Housing for the 75 kVA transformer of a robot welding gun. It holds core, coils and rectifier, is partly filled with resin, and is bolted between the gun's side plates.

Depths are from its top edge, x from its middle.

- Side plates: inner faces 150 mm apart; four M8 screws through each, on a pattern 96 mm (x) by 50 mm, centred at depth 85.
- Contents: about 18 kg; core 101 mm (x) by 123 mm, terminals down to depth 259.
- A live conductor, 40 mm wide and centred on the case, stands at x = 60.
- Flat lid and floor, each screwed on near its corners.
- Rear side: three water fittings with 10 mm necks, one at depth 53 and two at depth 101, 8 mm either side of the middle. Leaks must run out. Resin is filled to depth 109.
- Also a primary socket on one side that faces a plate, below that plate's edge (three 11.8 mm contacts at 20 mm pitch, depth 253, between two M4 screws 76 mm apart), an M16 x 1.5 signal socket and an M5 earth thread.
- 200 a year.

The section is the same from top to bottom, so the case is a rectangular tube cut from a 6063-T6 extrusion. Its walls have no seams for the resin to leak through. Before pouring, the joints of the floor and the primary socket are sealed, and waxed screws close the four lower mounting threads, which reach down to depth 114. At 200 a year it uses about 53 m of profile, enough to order a die for.

Outside it is 116 x 150 mm: the 150 fills the space between the plates, and the 116 leaves 2 mm to the live conductor. An extruded width of that size can be off by more than half a millimetre, so the profile is ordered 152 mm wide, and the two sides that face the plates are milled to 150. Inside it is 104 x 126, which gives the core 1.5 mm a side for resin.

The walls differ because their work does. The two that face the side plates are 12 mm, thick enough for M8 mounting threads and for M5 lid and floor screws in their ends. The other two carry little and are 6 mm.

The length is 264 mm, 5 mm more than the terminals need. The water holes are 13 mm round 10 mm necks. The lower pair reaches depth 107.5, 1.5 mm above the resin, so leaked water drains out down to a film of 1.5 mm, which lies on the resin over the coils.

The part in FreeCAD (millimetres):

```python
"""Transformer case. z points up and the top edge is at z = -15, so depth d lies at z = -15 - d; the rear side faces -x."""

import math
import FreeCAD as App
import Part
from FreeCAD import Vector

INNER = 75  # from the middle to a side plate
CASE = (116, 2 * INNER)
CASE_ROOM = (104, 126)
CASE_TOP = -15
CASE_BOTTOM = -279
CASE_SCREWS_Z = -100
CASE_SCREWS = (96, 50)
LID_SCREWS = (96, 138)
PLUS_RUNS_Z = (-68, -50)
TAP_PORTS = (8, -116)
PRIMARY_Z, PRIMARY_PITCH, PRIMARY_SCREWS, SIGNAL_AT, SIGNAL_THREAD = -268, 20, 76, (40, -32), (16, 1.5)
LINK_AT = (50, -45)
PX, PY, PZ = Vector(1, 0, 0), Vector(0, 1, 0), Vector(0, 0, 1)
NX, NY, NZ = Vector(-1, 0, 0), Vector(0, -1, 0), Vector(0, 0, -1)


def cut_holes(shape, table):
    """Holes of one size in one face, which looks toward way."""
    for way, spots, d, depth in table.values():
        shape = shape.cut([Part.makeCylinder(d / 2, depth, Vector(*spot) - way * depth, way) for spot in spots])
    return shape


def grid(size, centre=(0, 0)):
    return [(centre[0] + i * size[0] / 2, centre[1] + j * size[1] / 2) for j in (1, -1) for i in (-1, 1)]


def ring(d, count, start=0, centre=(0, 0)):
    turns = [math.radians(start + 360 * k / count) for k in range(count)]
    return [(centre[0] + d / 2 * math.cos(t), centre[1] + d / 2 * math.sin(t)) for t in turns]


def level(spots, z):
    return [(x, y, z) for x, y in spots]


def upright(spots, y):
    return [(x, y, z) for x, z in spots]


def rounded_block(size, radius):
    x, y = size[0] / 2 - radius, size[1] / 2 - radius
    corners = [(x, y), (-x, y), (-x, -y), (x, -y)]
    arcs = [Part.makeCircle(radius, Vector(cx, cy, CASE_BOTTOM), PZ, 90 * k, 90 * (k + 1))
            for k, (cx, cy) in enumerate(corners)]
    edges = []
    for arc, following in zip(arcs, arcs[1:] + arcs[:1]):
        edges += [arc, Part.makeLine(arc.Vertexes[-1].Point, following.Vertexes[0].Point)]
    return Part.Face(Part.Wire(edges)).extrude(Vector(0, 0, CASE_TOP - CASE_BOTTOM))


PRIMARY_PINS = [(k * PRIMARY_PITCH, PRIMARY_Z) for k in (-1, 0, 1)]
PLUS_INLET = (0, PLUS_RUNS_Z[0])
TAP_PORT_SPOTS = [(s * TAP_PORTS[0], TAP_PORTS[1]) for s in (1, -1)]
END_WALL, SIDE_WALL = (CASE[0] - CASE_ROOM[0]) / 2, (CASE[1] - CASE_ROOM[1]) / 2
# way, spots, diameter, depth
CASE_HOLES = {
    **{side: (way, upright(grid(CASE_SCREWS, (0, CASE_SCREWS_Z)), way.y * INNER), 8, SIDE_WALL + 3)
       for side, way in (("near", NY), ("far", PY))},
    "lid": (PZ, level(grid(LID_SCREWS), CASE_TOP), 5, 10),
    "floor": (NZ, level(grid(LID_SCREWS), CASE_BOTTOM), 5, 12),
    "water": (NX, [(-CASE[0] / 2, y, z) for y, z in (PLUS_INLET, *TAP_PORT_SPOTS)], 13, END_WALL),  # they drain the room over the resin too
    "link": (PX, [(CASE[0] / 2, *LINK_AT)], 5, END_WALL),
    "signal": (NX, [(-CASE[0] / 2, *SIGNAL_AT)], SIGNAL_THREAD[0], END_WALL),
    "primary": (PY, upright(PRIMARY_PINS, INNER), 12, SIDE_WALL),
    "socket": (PY, upright(ring(PRIMARY_SCREWS, 2, 0, (0, PRIMARY_Z)), INNER), 4, SIDE_WALL),
}

case = rounded_block(CASE, 3).cut(rounded_block(CASE_ROOM, 3))
case = cut_holes(case, CASE_HOLES)

result = case
Part.show(result)
```
